- Storage shelf between the four legs of a floor-standing washer. It also ties the legs together.
- Datum: floor level, centre of the stand.
- The legs are sheet angles that lean inward by 2.5 degrees on both faces. At 274 mm above the floor their inner faces are 697.7 mm apart lengthwise and 451.7 mm crosswise.
- Each leg offers two M6 screws at that height: through the long sides at x ±308, through the short sides at y ±185.
- Carries 200 N anywhere, typically a can catching dirty cleaner from a drain whose boss ends at 604 mm.
- Wet floor, drips of cleaner, bare hands on the edges when the washer is carried.
- 10,000 a year.

The shelf has to be stiff over 616 mm between screws and meet four leaning faces squarely. A flat sheet does neither, so I draw a shallow tray, open side down, from 1.21 mm DC01. Its 25 mm flanges lean 2.5 degrees with the legs and carry eight 6.6 mm holes, 13 mm below the top face.

With 200 N at the middle the moment is 200 x 616 / 4 = 31 N m. Top and flanges together have a section modulus of about 410 mm³, so the flange edges see 75 N/mm².

The middle is sunk by 3 mm, 35 mm in from the edge. That stiffens the flat and keeps a can and its drips from wandering off. One stroke forms flanges and panel; trimming and cam piercing follow. The trimmed edge is rounded 0.2 mm for hands, then powder coated.

The part in CadQuery (millimetres):

```python
"""Lower shelf, about the centre of the stand; z = 0 is its top face, 287 mm above the floor."""

from math import radians, tan
import cadquery as cq

SHEET = 1.21
THICK = 1.9
DRAW_R = 3
EDGE_BREAK = 0.2  # on the trimmed edges that a hand meets
M6_HOLE = 6.6
PANEL_SLOPE = 35
STAND_L, STAND_W, SPLAY = 724, 478, 2.5
SHELF_BOLT = (42, 274)
SHELF_Z, SHELF_H, SUNK_INSET, SUNK_R, SUNK_H = 287, 25, 35, 14, 3
SHELF_R = 12
SLOPE = tan(radians(SPLAY))

SHELF_INSET = SHEET + (SHELF_Z - SHELF_H) * SLOPE
SHELF_L, SHELF_W = STAND_L - 2 * SHELF_INSET, STAND_W - 2 * SHELF_INSET


def pad(length, width, corner, z, height, taper, radius):
    """A round-cornered block that rises (or hangs) from z and narrows, with its far edge rounded."""
    outline = cq.Sketch().rect(length, width).vertices().fillet(corner)
    return (
        cq.Workplane(cq.Plane((0, 0, z), (1, 0, 0), (0, 0, height)))
        .placeSketch(outline)
        .extrude(abs(height), taper=taper)
        .faces(">Z" if height > 0 else "<Z")
        .edges()
        .fillet(radius)
    )


def shelf_holes(length, width, u, z):
    """Drills for the two bolts, each u from its corner at height z, through the flange that faces -Y."""
    inset = z * SLOPE
    x = length / 2 - u - inset
    return (
        cq.Workplane(cq.Plane((0, inset - width / 2, z - SHELF_Z), (1, 0, 0), (0, -1, SLOPE)))
        .pushPoints([(-x, 0), (x, 0)])
        .circle(M6_HOLE / 2)
        .extrude(2 * THICK, both=True)
    )


def shelf_form(s):
    """What lies under the lower shelf, up to s below its top face; its flanges lean with the legs."""
    inset = SUNK_INSET - s * tan(radians(PANEL_SLOPE / 2))
    form = pad(SHELF_L - 2 * s, SHELF_W - 2 * s, SHELF_R - s, -SHELF_H, SHELF_H - s, SPLAY, DRAW_R + SHEET - s).cut(
        pad(SHELF_L - 2 * inset, SHELF_W - 2 * inset, SUNK_R + SUNK_INSET - inset, -s, -SUNK_H, 90 - PANEL_SLOPE, DRAW_R + s)
    )
    sunk_edges = [edge for wire in form.faces(">Z").val().innerWires() for edge in wire.Edges()]
    return form.newObject(sunk_edges).fillet(DRAW_R + SHEET - s)


shelf = shelf_form(0).cut(shelf_form(SHEET))
shelf = shelf.faces("<Z").edges().fillet(EDGE_BREAK)

for angle in (0, 180):
    shelf = shelf.cut(shelf_holes(STAND_L, STAND_W, *SHELF_BOLT).rotate((0, 0, 0), (0, 0, 1), angle))
    shelf = shelf.cut(shelf_holes(STAND_W, STAND_L, *SHELF_BOLT).rotate((0, 0, 0), (0, 0, 1), angle + 90))

result = shelf
```
